Design the holder that fixes a bought motor spindle to the vertical slide of an engraving machine. 120 a year.

The spindle's body is a plain 80 mm cylinder of 7 kg. It must come out upwards for exchange, without leaving its alignment to chance. Its axis is 50 mm in front of the slide plate. M8 screws come through the plate from behind, 108 mm apart across and 50 mm in height, and reach 15.5 mm beyond it. Two 6 mm dowels stand 7 mm out of the plate at mid-height, also 108 mm apart, true within 0.04 mm.

A sheet cover slips over the holder afterwards. Inside it is 137 mm wide, and its front is 62.5 mm ahead of the spindle's axis. It is held at each side by two M4 screws level with the axis, 24 mm above and below mid-height.

The cutter's tip is 150 mm below mid-height and sees 200 N in any direction. Coolant splashes here. Keep the lifted mass low.

The bore must stay parallel to the slide, so this is one block of 6061, with back and bore milled in one set-up. Aluminium keeps the lifted mass down, and anodising protects it from coolant.

The block is 137 mm wide to fill the cover, 108 mm deep and 76 mm high. That height steadies the spindle against the cutter's 200 x 0.15 = 30 N m.

A 2 mm slit at the front makes the bore a clamp. Two M8 screws cross it, 48 mm in front of the axis, and go in from one side before the cover. To hold 200 N and the spindle's weight at a friction of 0.15 they need about 1.8 kN of grip, little for M8.

The back has four M8 threads, 18 mm deep. One dowel fits a round hole. The other fits a slot that points at it, 6.02 mm wide and 7.02 mm long, which takes up the 0.04 mm error and still fixes the angle. The slit is cut after roughing, as it frees stress in the block. Back, bore and dowel seats are finished after it, with a 2 mm shim pinched in the slit.

The part in CadQuery (millimetres):

```python
"""Spindle clamp."""

import cadquery as cq

PITCH = {3: 0.5, 4: 0.7, 5: 0.8, 6: 1, 8: 1.25, 12: 1.75, 16: 2}
CORE = {3: 2.5, 4: 3.3, 5: 4.2, 6: 5, 8: 6.8, 12: 10.2, 16: 14}
CLEAR = {3: 3.4, 4: 4.5, 5: 5.5, 6: 6.6, 8: 9, 12: 13.5, 16: 17.5}
COUNTERBORE = {3: 6, 4: 7.5, 5: 9.5, 6: 11, 8: 14, 12: 20, 16: 25}
LEAD_IN = 0.5
DOWEL_FLOAT = 1
DOWEL_PLAY = 0.02
SPINDLE_D = 80
CLAMP_WIDTH = 137
CLAMP_BACK = 50
CLAMP_FRONT = 58
CLAMP_HEIGHT = 76
CLAMP_BOLTS = (50, 108)
CLAMP_DOWEL = 6
CLAMP_SLIT = 2
PINCH_Y, PINCH_ROWS, PINCH_GRIP, COVER_SCREWS = 48, (-20, 20), 20, (-24, 24)


def tapped(d, depth):
    """Blind threads, drilled three pitches deeper."""
    return CORE[d], d, depth, depth + 3 * PITCH[d]


CLAMP_DOWEL_SEAT = 9

half = CLAMP_WIDTH / 2
pinch = [(-PINCH_Y, z) for z in PINCH_ROWS]
cover = [(z, 0) for z in COVER_SCREWS]
dowel_x = CLAMP_BOLTS[1] / 2
dowel_depth = CLAMP_DOWEL_SEAT + 1

top = cq.Workplane("XY", origin=(0, 0, CLAMP_HEIGHT / 2))
right = cq.Workplane("YZ", origin=(half, 0, 0))
left = cq.Workplane("ZY", origin=(-half, 0, 0))
back = cq.Workplane("ZX", origin=(0, CLAMP_BACK, 0))

clamp = (
    cq.Workplane("XY", origin=(0, (CLAMP_BACK - CLAMP_FRONT) / 2, 0))
    .box(CLAMP_WIDTH, CLAMP_BACK + CLAMP_FRONT, CLAMP_HEIGHT)
    .edges("|Z")
    .fillet(3)
    .copyWorkplane(top)
    .pushPoints([(0, 0)])
    .cskHole(SPINDLE_D, SPINDLE_D + 2 * LEAD_IN, 90)
    .copyWorkplane(right)
    .pushPoints(pinch)
    .cboreHole(CLEAR[8], COUNTERBORE[8], half - PINCH_GRIP, half)
    .copyWorkplane(cq.Workplane("YZ"))
    .pushPoints(pinch)
    .cboreHole(*tapped(8, 17))
)

slit = cq.Workplane("XY", origin=(0, -CLAMP_FRONT / 2, 0)).box(CLAMP_SLIT, CLAMP_FRONT, CLAMP_HEIGHT)
clamp = clamp.cut(slit)

clamp = (
    clamp.copyWorkplane(back)
    .rarray(*CLAMP_BOLTS, 2, 2)
    .cboreHole(*tapped(8, 18))
)

# A fitting bore locates the piece on the first dowel; a slot that points at the bore clocks it on the second.
clamp = (
    clamp.copyWorkplane(back)
    .pushPoints([(0, -dowel_x)])
    .cskHole(CLAMP_DOWEL, CLAMP_DOWEL + 2 * LEAD_IN, 90, dowel_depth)
)
mouth = cq.Workplane("XZ", origin=(dowel_x, CLAMP_BACK, 0))
slot_width = CLAMP_DOWEL + DOWEL_PLAY
lead_in_width = slot_width + 2 * LEAD_IN
slot = mouth.slot2D(DOWEL_FLOAT + slot_width, slot_width).extrude(dowel_depth)
lead_in = mouth.slot2D(DOWEL_FLOAT + lead_in_width, lead_in_width).extrude(LEAD_IN, taper=45)
clamp = clamp.cut(slot).cut(lead_in)

clamp = (
    clamp.copyWorkplane(left)
    .pushPoints(cover)
    .cboreHole(*tapped(4, 10))
    .copyWorkplane(right)
    .pushPoints([(y, z) for z, y in cover])
    .cboreHole(*tapped(4, 10))
)

result = clamp
```
